Design the removable tail skin of an underwater vehicle, 20 a year. x runs forward from the tail's end.

- Outer radius: 22 mm at x 0, 54 at 80, 85.5 at 170.
- Ahead: a shell from x 173, with a socket of radius 82.3, 8 deep. A bulkhead of radius 77.7 fills its last 3 mm.
- Centre: a spine with a 13 mm shoulder at x 22.3 and a 9 mm neck aft. An end cap of 35 mm, ending at x 13, presses forward through a rubber ring, 3.3 thick when squeezed, with up to 650 N.
- Four fins at 45°, 3 thick, from x 52 forward; each side's pair meets 10 mm off the centre plane. They stay on the vehicle as the skin comes off aft.
- Four thruster feet, 45 × 26 mm with 4 mm corners: top, bottom and sides. Each sole's centre is at x 112.4, radius 54.8, sloping 23° outward going forward. Four M3 screws from inside hold each, in two pairs 16 mm wide. Measured along the sole from its centre, one pair enters 16.5 mm forward, square to the sole, and the other 10.8 mm aft, its heads leaning 12° forward. A 5 mm cable leaves the sole squarely, 11.5 mm forward of its centre, and runs inside the skin.

Each thruster pushes 30 N; one may be lifted with 185 N sideways. Sea water floods the inside.

This skin has to slide off past four fixed fins and take four thrusters with it. The fin slots are therefore 4 mm wide and open at the front, right through the lip.

Double curvature, sloping sockets and 20 a year suit powder-printed PA12, built along the hull's axis and painted. The wall is 4 mm measured radially, which is 3.7 to 3.8 mm square to the sloping skin. The end wall, from x 16.3 to 22.3, is 6 mm, as it is clamped between rubber ring and spine shoulder. The neck passes it in a 9.6 mm hole.

At the front a lip of radius 78 to 82 centres the cone in its socket and clears the bulkhead by 0.3.

Each foot drops into a socket with 0.3 play, so the skin's edges take the shear. Behind it a pad reaches 4 mm beyond the foot and leaves 5 to 6 mm of nylon under the screw washers. The aft pair of screws leans 12°, so that a driver reaches it through the cone's open front.

CAD program (FreeCAD, mm):

```python
"""Tail cone."""

import FreeCAD as App
import Part
from FreeCAD import Vector

HULL_R = 125
TAIL_LINE = [(0, 22), (80, 54), (170, 85.5), (250, 110.5), (300, 122), (343, HULL_R)]  # x, radius
STERN_X, AFT_BAY_X = 173, TAIL_LINE[-1][0]  # where the tail's shells begin
SKIN = 4
PLAY = 0.3  # round printed pieces
SEAM = 0.5
LIP_L, LIP_R = 8, 82  # the cone's lip inside the stern section
TAIL_CAP_D, TAIL_CAP_L = 35, 13
TAIL_RUBBER, TAIL_SQUEEZE = (9.5, 21, 4), 0.7  # bore, outside, thickness
TAIL_WALL_X, TAIL_WALL = TAIL_CAP_L + TAIL_RUBBER[2] - TAIL_SQUEEZE, 6
FIN_Y = 10
FIN_T = 3
FIN_TRAIL_X = 52
FIN_SPAN = 159
FIN_ROOT = 10
BULKHEAD_R = 77.7
SPINE_X = TAIL_WALL_X + TAIL_WALL
SPINE_NECK_D = 9
POD_X, POD_R, POD_TILT = 41, 81, 23  # the spinner's tip in the hull, and the lean of the shaft
STRUT_ROOT = (39, 35, 75.5, 10)
FOOT, FOOT_Z, FOOT_END = (45, 26, 4), 55.5, 52  # length, width, corner; its middle; its sole, from the shaft
PAD_END, PAD_RIM = 58, 4  # the shell's seat under it
STRUT_SCREWS = ((46, 12, 0.9), (72, 0, 0))  # place, lean and depth of each pair's seats: the rear pair points out of the cone's mouth
STRUT_SCREW_PITCH, STRUT_SEAT_D, STRUT_GRIP = 16, 7.6, PAD_END - FOOT_END
DUCT_Z = 67
DUCT_D = 6
CLEAR = {2.5: 2.9, 3: 3.4, 4: 4.5, 5: 5.5, 6: 6.6}
ORIGIN, AXIS_X = Vector(0, 0, 0), Vector(1, 0, 0)


def pos(x, y, z):
    return App.Placement(Vector(x, y, z), App.Rotation())


def rot(x, y, z):
    turn = App.Rotation(Vector(1, 0, 0), x) * App.Rotation(Vector(0, 1, 0), y) * App.Rotation(Vector(0, 0, 1), z)
    return App.Placement(Vector(0, 0, 0), turn)


def put(shape, places):
    return [shape.transformed(place.toMatrix()) for place in places]


def rod(d, z0, z1):
    return Part.makeCylinder(d / 2, z1 - z0, Vector(0, 0, z0))


def block(xs, ys, zs):
    return Part.makeBox(xs[1] - xs[0], ys[1] - ys[0], zs[1] - zs[0], Vector(xs[0], ys[0], zs[0]))


def about(size, middle=0):
    return middle - size / 2, middle + size / 2


FLIP = rot(180, 0, 0)


def each(places, *inner):
    return [place * one for place in places for one in inner]


HALVES = [rot(0, 0, 0), FLIP]
PODS = [rot(turn, 0, 0) * pos(POD_X, 0, POD_R) * rot(0, 90 - POD_TILT, 180) for turn in (0, 180, 90, 270)]
SPARS = each(HALVES, pos(0, FIN_Y, 0) * rot(-45, 0, 0))
FINS = each(SPARS, rot(0, 0, 0), rot(90, 0, 0))
STRUT_HOLES = [pos(-PAD_END, y, z) * rot(0, lean - 90, 0) * pos(0, 0, -seat) for z, lean, seat in STRUT_SCREWS for y in about(STRUT_SCREW_PITCH)]  # under the washers
DUCT = pos(0, 0, DUCT_Z) * rot(0, -90, 0)


def tail_body(x0, x1, inset=0):
    """The tail's solid of revolution between two stations, inset from the skin."""
    line = [Vector(x, r - inset, 0) for x, r in TAIL_LINE]
    curve = Part.BSplineCurve()
    curve.interpolate(Points=line, InitialTangent=Vector(1, 0.42, 0), FinalTangent=Vector(1, 0, 0))
    sides = Part.makePolygon([line[-1], Vector(AFT_BAY_X, 0, 0), ORIGIN, line[0]])
    face = Part.Face(Part.Wire([curve.toShape()] + sides.Edges))
    stretch = Part.makePlane(x1 - x0, 3 * HULL_R, Vector(x0, -1.5 * HULL_R, 0))
    profile = face.common(stretch).Faces[0].rotated(ORIGIN, AXIS_X, 20)
    return profile.revolve(ORIGIN, AXIS_X, 360)


def foot_block(grow, bottom, top):
    """The outline of a strut's foot, grown, between two distances from the shaft."""
    foot = block((-bottom, -top), about(FOOT[1] + 2 * grow), about(FOOT[0] + 2 * grow, FOOT_Z))
    corners = [e for e in foot.Edges if e.BoundBox.XLength > (bottom - top) / 2]
    return foot.makeFillet(FOOT[2] + grow, corners)


def strut_socket():
    """What a shell leaves free for a strut: the foot's socket, four screw holes and the cable's way"""
    holes = put(rod(CLEAR[3], -STRUT_GRIP - 1, 0), STRUT_HOLES)
    seats = put(rod(STRUT_SEAT_D, 0, 2), STRUT_HOLES)
    duct = put(rod(DUCT_D + 0.5, FOOT_END - 1, PAD_END + 1), [DUCT])
    return foot_block(PLAY, FOOT_END, STRUT_ROOT[0]).multiFuse(holes + seats + duct).removeSplitter()


pad, socket, rim = foot_block(PAD_RIM, PAD_END, STRUT_ROOT[0]), strut_socket(), STERN_X - SEAM
pad_limit = tail_body(0, STERN_X, SKIN / 2)
pads = [solid for one in put(pad, PODS) for solid in one.common(pad_limit).Solids]

cone = tail_body(0, rim)
cone = cone.makeFillet(2, [e for e in cone.Edges if e.CenterOfMass.x < 0.01])
cone = cone.cut(tail_body(SPINE_X, STERN_X + 1, SKIN))

lip_end, lip_bore = STERN_X + LIP_L - 0.5, BULKHEAD_R + PLAY
lip_points = [(STERN_X - 14, lip_bore), (lip_end, lip_bore), (lip_end, LIP_R - 1), (lip_end - 1, LIP_R), (rim, LIP_R),
              (rim, LIP_R + 2), (STERN_X - 14, lip_bore + 2)]
lip_face = Part.Face(Part.makePolygon([Vector(x, r, 0) for x, r in lip_points + lip_points[:1]]))
lip = lip_face.rotated(ORIGIN, AXIS_X, 40).revolve(ORIGIN, AXIS_X, 360)  # its seam lies in a fin's slot
cone = cone.multiFuse(pads + [lip]).removeSplitter()

cone = cone.cut(Part.makeCylinder(TAIL_CAP_D / 2 + PLAY, TAIL_WALL_X, ORIGIN, AXIS_X))
cone = cone.cut(Part.makeCylinder(SPINE_NECK_D / 2 + PLAY, SPINE_X, ORIGIN, AXIS_X))

# slots, open to the front, so that the cone slides over the fins
slot = block((FIN_TRAIL_X - SEAM, STERN_X + LIP_L), (FIN_ROOT, FIN_SPAN), about(FIN_T + 2 * SEAM))
for one in put(slot, FINS):
    cone = cone.cut(one)
for one in put(socket, PODS):
    cone = cone.cut(one)

result = cone.removeSplitter()
Part.show(result)
```
